- One of four posts that carry a robot's upper body over an open slot, through which a lidar looks out.
- Datum: the top of the 5 mm lower plate. It has a 12.2 mm hole, with an M8 thread in a solid piece beneath.
- A formed plastic shell, 3 mm thick and uneven, lies on that plate with a 21 mm hole round the axis. The post must not clamp it.
- The upper plate's underside is 39 mm above the datum, with a 9 mm hole on the same axis.
- Load: 300 N down or 100 N up, besides the clamping of an M8 screw.
- The nearest post is 194 mm from the lidar; it should not reflect.
- Visible, and splashed by spilt drinks.
- Needed: 2000 a year.

The post has to clamp metal to metal and leave the plastic free. So it is stepped: a 20 mm foot passes the shell's 21 mm hole and stands on the lower plate, and the 40 mm body begins 4.5 mm up. That leaves 1.5 mm over the shell for its uneven thickness, while the body hides the hole by 9.5 mm all round.

A 12 mm pilot, 2 mm long, centres the post in the lower plate. A 9 mm bore lets one M8 screw run from the upper plate to the thread below, so the post needs no thread of its own.

It is turned from 6061 bar in two settings, with 0.5 mm chamfers, and anodised black against drinks and glare to the eye. Most lidars scan in the near infrared, though, and dyed anodising reflects much of that, so this finish alone misses the need not to reflect. The 40 mm flank must also get a matt paint with carbon black, and the clamped end faces stay free of it. At 194 mm a 40 mm post hides 12° of the lidar's view.

CAD program (CadQuery, mm):

```python
"""Slot post. Its foot stands on the lower plate, with a pilot in that plate's hole; the shell lies free under its shoulder.
z = 0 is the shell's upper face, 3 mm above the brief's datum."""

import cadquery as cq

WALL = 3  # formed ABS shells
CLEAR = {3: 3.4, 4: 4.5, 5: 5.5, 6: 6.6, 8: 9}  # ISO 273 clearance holes
SHELL_TOP_Z = 247
POST_D = 40
POST_SPIGOT = 20
POST_PLAY = 1.5
PILOT_D = 12
PILOT_L = 2
BODY_Z = 283

r, foot, pilot, bore, top = POST_D / 2, POST_SPIGOT / 2, PILOT_D / 2, CLEAR[8] / 2, BODY_Z - SHELL_TOP_Z

result = (
    cq.Workplane("XZ")
    .polyline([
        (bore, -WALL - PILOT_L), (pilot - 0.5, -WALL - PILOT_L), (pilot, 0.5 - WALL - PILOT_L), (pilot, -WALL),
        (foot - 0.5, -WALL), (foot, 0.5 - WALL), (foot, POST_PLAY),
        (r - 0.5, POST_PLAY), (r, POST_PLAY + 0.5), (r, top - 0.5), (r - 0.5, top), (bore, top),
    ])
    .close()
    .revolve(360, (0, 0, 0), (0, 1, 0))
)
```
